- Job: keep a circuit board's cut edge and its connectors from wearing through the foil of a lithium pouch in a small drone.
- The pouch's side faces the board: 5 mm high, from x −23 to 18 measured from the pack's middle. Its long edges are rounded at 1.4 mm, so it is flat only from 1.4 to 3.6 mm above the pouch's underside. Beyond x 18 sits a protection board under its own tape.
- The board's edge runs along the whole side, 0.35 mm away, at 1.35 to 2.15 mm above the pouch's underside. Connectors stand above it, up to about 4.6 mm.
- Vibration in flight, and slight swelling of the pouch with age.
- 50,000 a year.

With a gap of 0.35 mm there is no room for a moulded wall, so the guard is a film stuck to the pouch itself. Self-adhesive polyester of 0.125 mm leaves 0.22 mm free. It is tough against a cut edge and insulates as well.

The strip is 5 mm wide, the full height of the pouch. Board edge and connectors together span 1.35 to 4.6 mm, so it still covers them if it is stuck on a little high or low. It sticks to the 2.2 mm that are flat; its margins stand straight past the rounded edges, as drawn, or lie down on them, and cover that span either way.

Lengthwise it runs from x −23.5, 0.5 mm past the pouch's end, to x 18, where the protection board's own tape takes over. It is die-cut as a plain rectangle with 0.5 mm corner radii.

CAD program (CadQuery, mm):

```python
"""Cell shield. A film that keeps the flight board's edge and sockets off the pouch.

x runs from the pack's middle. y points up from the pouch's mid-height, 2.5 mm above its underside.
z points from the pouch's side toward the board.
"""

import cadquery as cq

GUARD_L = 5
PACK_L = 46
SHIELD_W, SHIELD_T = 5, 0.125

x0, x1 = -PACK_L / 2 - 0.5, PACK_L / 2 - GUARD_L

result = (
    cq.Workplane("XY")
    .center((x0 + x1) / 2, 0)
    .rect(x1 - x0, SHIELD_W)
    .extrude(SHIELD_T)
    .edges("|Z")
    .fillet(0.5)
)
```
